Half of a fixed blade row for the high-pressure end of a turbomolecular pump. Two halves make a row, and each pump has two such rows: 1,600 halves a year.

- The rotor is one piece and already in place when the rows go in. Its hub here is 160 mm across, its blade rows 260 mm.
- Datum: the row's lower seat, a ring face 262 to 276 mm across. The ring above seats 6 mm higher, and its skirt, 276.1 mm inside, surrounds the row.
- Moving faces: 1.5 mm below the datum and 7.5 mm above it. The rotor can drop 0.2 mm along the axis and 0.15 mm sideways.
- The rotor turns anticlockwise seen from above. Its blades here lie at 22° at the root and 18° at the tip. This row must lean the other way and hold compression.
- The stack is pressed together with about 4 kN.
- Vacuum, mildly corrosive gas. The rotor reaches 120 °C and cools mostly by radiation.

The rotor's blades reach far beyond its hub, so a closed ring could not pass them. A half ring slides in from the side, and the two halves meet with 0.2 mm between them.

- **Blades:** 16 in each half, leaning against the rotor's at about 25° inside and 15° outside. Such flat blades let little gas back.
- **Making:** seen along the axis, neighbouring blades stay 3 mm apart. A cutter can therefore shape them from both sides of a 6061-T6 plate.
- **Rims:** the outer one, 262 to 276 mm across and 6 mm high, is clamped between the rings. The inner one, 163 to 174 mm, ties the blade ends together; without it each blade would be a thin cantilever 44 mm long. It clears the hub by 1.5 mm.
- **Either way up:** turned over, the half has the same lean, so it cannot be fitted upside down.
- **Finish:** black nickel takes up the rotor's heat and protects the aluminium from the gas.

The part in build123d (millimetres):

```python
"""Low stator."""

from math import cos, dist, radians, tan
from build123d import *

EDGE = 0.5  # chamfer on turned edges
LOW_ROW = (6, 81.5, 32)
VANE_LAND, VANE_EDGE, VANE_GAP, INNER_RIM, SPLIT = 2, 0.3, 3, 5.5, 0.1
SHROUD_R = 131
RIM_R = 138


def chamfered(section):
    """The section's points, with its square outer corners broken."""
    points = []
    for a, b, c in zip(section[-1:] + section[:-1], section, section[1:] + section[:1]):
        back, on = [[(p[k] - b[k]) / dist(p[:2], b[:2]) for k in (0, 1)] for p in (a, c)]
        square = b[0] > 0 and on[0] * back[1] - on[1] * back[0] > 0.999
        size = b[2] if len(b) > 2 else EDGE * square
        points += [(b[0] + size * way[0], b[1] + size * way[1]) for way in (back, on)] if size else [b[:2]]
    return points


def turned(section):
    with BuildPart() as piece:
        with BuildSketch(Plane.XZ):
            Polygon(*chamfered(section), align=None)
        revolve(axis=Axis.Z)
    return piece.part


def annulus(bore, outside, height):
    with BuildPart() as piece:
        with BuildSketch():
            Circle(outside)
            Circle(bore, mode=Mode.SUBTRACT)
        extrude(amount=height)
    return piece.part


def vane_width(r, count):
    """Half the width of a stator blade, seen along the axis."""
    half_pitch = radians(180 / count)
    return r * tan(half_pitch) - VANE_GAP / 2 / cos(half_pitch)


def stator_half(height, bore, count):
    """Twisted blades between two rims, leaning against the rotor's; it fits either way up."""
    with BuildPart() as vane:
        for r in (bore + INNER_RIM - 1, SHROUD_R + 1):
            w = vane_width(r, count)
            with BuildSketch(Plane.YZ.offset(r)):
                Polygon((w - VANE_LAND, 0), (w, 0), (w, VANE_EDGE), (VANE_LAND - w, height), (-w, height), (-w, height - VANE_EDGE), align=None)
        loft(ruled=True)
    with BuildPart() as half:
        add(annulus(bore, bore + INNER_RIM, height))
        add(turned([(SHROUD_R, 0, 0), (RIM_R, 0), (RIM_R, height), (SHROUD_R, height, 0)]))
        split(bisect_by=Plane.ZX.offset(SPLIT))
        with PolarLocations(0, count // 2, 180 / count, 180):
            add(vane.part)
    return half.part


result = stator_half(*LOW_ROW)
```
